Water gel, 560 ml of it, is sealed in a plastic body and frozen at −20 °C up to 100 times. Something inside must give way to the ice. Measure from the centre of the base's inner face.

- Yield 50 ml to the ice at 0.4 bar or less, and recover.
- Keep its air to itself; loose air would rise and dry out the cold wells.
- Slow the heat that comes up from the bench.
- Lie on the base under post shoulders 15 wide, 5.5 above it.
- Clear twenty posts, 8.9 across at their weld beads: x 0, ±34, ±68 with y −42.5 and −8; x −26.5, 9.5, 45.5, 70 with y 25 and 61; (−71, 30.5) and (−71, 65.5).
- Stay inside the rim's weld bead, at x ±101.5 and y ±81.5, its inside corners rounded to radius 5.5.
- Leave free the wells beyond x 84.5, which hang to 3.5 above the base, and the filling port at (91, 8.25).
- 5,000 a year.

Closed-cell foam does all three jobs: it compresses, keeps its air and insulates. I choose soft cross-linked polyethylene, which water does not soak.

The sheet is 6 mm thick, so the shoulders nip it by 0.5 mm and it cannot float. It measures 185.5 × 162 mm. Less its holes, that is 169 ml, and 50 ml of ice squeezes it by 30%. Cooled gas at that squeeze gives about 0.23 bar, which leaves the rest of the 0.4 for the foam's own stiffness. Recovery after 100 freezes has to be tested.

Holes of 11 mm pass the posts with about 1 mm to spare round the beads, yet the 15 mm shoulders still bear on the foam. Three edges stop at least 0.5 mm short of the rim's bead. The right edge ends at x 84.5, which keeps a channel open under the deep wells for gel and air.

With one thickness and plain holes, a steel-rule die cuts it in a single stroke.

CAD program (FreeCAD, mm):

```python
"""Liner."""

import FreeCAD as App
import Part
from FreeCAD import Vector

LENGTH = 210
WIDTH = 170
WALL = 2
WELL_X = 91
VIAL_PITCH = 17.5
VIAL_Y = 13
VIAL_COLUMNS = 20
VIAL_WELLS = [(-WELL_X + c * VIAL_COLUMNS, VIAL_Y + i * VIAL_PITCH) for c in range(2) for i in range(4)]
BLOCK_AT = (9.5, 43)
PITCH = 9
CRADLE_AT = (1, -42.5)
FLOOR_TIE_PITCH, FLOOR_TIE_Y, DECK_TIE_X = 34, -8, 70
BLOCK_TIE_X = [BLOCK_AT[0] + n * PITCH for n in (-4, 0, 4)]
TIES = [*[(n * FLOOR_TIE_PITCH, y) for n in range(-2, 3) for y in (CRADLE_AT[1], FLOOR_TIE_Y)],
        *[(x, BLOCK_AT[1] + n * PITCH) for x in (*BLOCK_TIE_X, DECK_TIE_X) for n in (-2, 2)], *VIAL_WELLS[5::2]]
LINER_T = 6
LINER_GAP = 2
LINER_HOLE = 11
LINER_R = 5
LINER_LEFT, LINER_RIGHT = WALL + LINER_GAP - LENGTH / 2, 84.5  # it leaves a channel under the large wells, which leads air to the port
LINER_W = WIDTH - 2 * (WALL + LINER_GAP)

# insulates the gel from the bench and gives way to the ice, which grows from the wells down toward it
liner = Part.makeBox(LINER_RIGHT - LINER_LEFT, LINER_W, LINER_T, Vector(LINER_LEFT, -LINER_W / 2, 0))
liner = liner.makeFillet(LINER_R, [e for e in liner.Edges if e.BoundBox.ZLength > LINER_T / 2])
liner = liner.cut([Part.makeCylinder(LINER_HOLE / 2, LINER_T, Vector(x, y, 0)) for x, y in TIES])

result = liner
Part.show(result)
```
